Four screw jacks lift a transporter's load, and each needs a seat across two rails that run from 165.1 to 266.7 mm either side of the jack's axis. The rails' corners are rounded to 15.9 mm, so their tops are flat from 181 to 250.8 mm. All positions are x, y in mm from that axis, with y along the rails. The jack has a steel foot 228 mm wide, 150 mm long and 16 mm thick, a 66 mm stem hanging below and four M16 bolts at ±92, ±50; it presses down with 60 kN at worst. Also to be fastened are a wireway (M6 at -225, -144), a cable clip (M6 at 88, 176) and shaft guards with M6 × 10 screws through sheet of 1.5 to 3 mm, at y -105 and -253 (x -83 and -9) and at y -140 (x -108 and 16). Cables pass through a grommet for a 44 mm hole at -130, 160. Two corners of the machine are mirror images of the other two. Four seats are needed this year, for indoor use.

One plate can serve all four corners if every offset hole is repeated on the other side of the axis, so I cut a single pattern rather than two hands. It is laser-cut from 15.88 mm S355, its M6 holes are drilled, and it is tapped and welded to the rails.

At 480 mm wide it laps the flat of each rail by 59 mm and leaves 11 mm of flat outside for the weld. It runs from y -293 to 207, which takes in the last guard screws and the cable clip.

Half the load, 30 kN, acts at the bolts, 89 mm from the rail's flat: 2.7 kN m. Over the whole 500 mm length less the stem's hole that is 148 MPa. If only the middle 250 mm worked, less the same hole, it would be 357 MPa, just past the yield of 355. But there the jack's bolted foot and body share the bending. Outside the foot the plate works alone, with a lever of 67 mm: 2.0 kN m over an unpierced 250 mm is 191 MPa, under yield.

The stem's hole is 72 mm, 3 mm clear all round. The guard holes are blind, 13 mm deep, so they never break through.

The part in build123d (millimetres):

```python
"""Jack plate."""

from math import radians, sin, tan
from build123d import *

GA11 = 3.04
T5_8 = 15.88
SIDES = (1, -1)
POD_PITCH = 572
POD_YS = [(k - 1.5) * POD_PITCH for k in range(4)]
JACK_Y, JACK_PLATE, JACK_PLATE_OFF = 2 * POD_PITCH, (480, 500), 43
JACK_BOLTS = (184, 100)
STEM_D = 66
WORM_X = -46
TRUNK_HOLE = 44
TRUNK_AT = (130, 160)
CLIP_AT = (70, 176)
CLIP_ARM = 11
LEAD_D = 14
PILLOW_Y = POD_YS[1]
GUARD_SCREWS = 124
GUARD_SCREW_AT = 140
GUARD_TAPPED = 13
GUARD_TUBE = (44.45, 1.587, 568)
GUARD_TUBE_PROUD = 5
GUARD_FOOT_SCREWS = 74
GUARD_FOOT_SCREW_AT = 17
GUARD_TUBE_AT, JACK_WALL_AT = 28, 88  # from the pillow block's middle, and from a jack's
GUARD_WALL_AT = GUARD_TUBE_AT + GUARD_TUBE[2] - GUARD_TUBE_PROUD - GA11
JACK_TO_PILLOW = JACK_Y + PILLOW_Y
DUCT_BOLT = (225, 1000)


def corners(w, h):
    return [(a * w / 2, b * h / 2) for a in SIDES for b in SIDES]


def pair(w):
    return [(a * w / 2, 0) for a in SIDES]


def outline(points, plane=Plane.XY):
    """A face through corners (x, y) or (x, y, r): r > 0 rounds the corner, r < 0 chamfers it."""
    spots, runs = [Vector(p[0], p[1]) for p in points], []
    for k, point in enumerate(points):
        here, r = spots[k], point[2] if len(point) > 2 else 0
        back, on = (spots[k - 1] - here).normalized(), (spots[(k + 1) % len(spots)] - here).normalized()
        half = radians(back.get_angle(on)) / 2
        reach = r / tan(half) if r > 0 else -r
        crown = here + (back + on).normalized() * (r / sin(half) - r) if r > 0 else None
        runs.append((here + back * reach, crown, here + on * reach))
    edges = []
    for (start, crown, end), following in zip(runs, runs[1:] + runs[:1]):
        if (end - start).length > 1e-6:
            edges.append(Edge.make_three_point_arc(start, crown, end) if crown else Edge.make_line(start, end))
        if (following[0] - end).length > 1e-6:
            edges.append(Edge.make_line(end, following[0]))
    face = Face(Wire(edges))
    return plane * (face if face.normal_at().Z > 0 else -face)


def holes(d, points, plane=Plane.XY, depth=None):
    """Holes square to a plane: right through, or so deep into the piece behind it."""
    with Locations(*[plane.location * Pos(*p) for p in points]):
        Cylinder(d / 2, depth or 1000, align=(Align.CENTER, Align.CENTER, Align.MAX if depth else Align.CENTER), mode=Mode.SUBTRACT)


def flat_plate(size, t, r=0):
    with BuildPart() as plate:
        extrude(outline([(a * size[0] / 2, b * size[1] / 2, r) for a, b in ((1, 1), (-1, 1), (-1, -1), (1, -1))]), t)
    return plate.part


def foot_screws(y=0, way=1):
    """The screws of a guard's end wall that stands at y, with its foot pointing the given way."""
    return [(x, y + way * GUARD_FOOT_SCREW_AT) for x, _ in pair(GUARD_FOOT_SCREWS)]


def hood_screws(y=0, way=1):
    """The screws of a hood that runs the given way from a jack or gearbox at y."""
    return [(x, y + way * GUARD_SCREW_AT) for x, _ in pair(GUARD_SCREWS)]


guards = foot_screws(JACK_WALL_AT) + hood_screws() + foot_screws(JACK_TO_PILLOW - GUARD_WALL_AT, -1)
with BuildPart() as plate:
    with Locations((0, -JACK_PLATE_OFF)):
        add(flat_plate(JACK_PLATE, T5_8, 6))
    holes(STEM_D + 6, [(0, 0)])
    holes(16, corners(*JACK_BOLTS))
    holes(TRUNK_HOLE, [(s * TRUNK_AT[0], TRUNK_AT[1]) for s in SIDES])
    holes(6, [(s * x, y) for s in SIDES for x, y in ((DUCT_BOLT[0], DUCT_BOLT[1] - JACK_Y), (CLIP_AT[0] + LEAD_D / 2 + CLIP_ARM, CLIP_AT[1]))])
    holes(6, [(s * (WORM_X + x), -y) for s in SIDES for x, y in guards], Plane.XY.offset(T5_8), GUARD_TAPPED)

result = plate.part
```
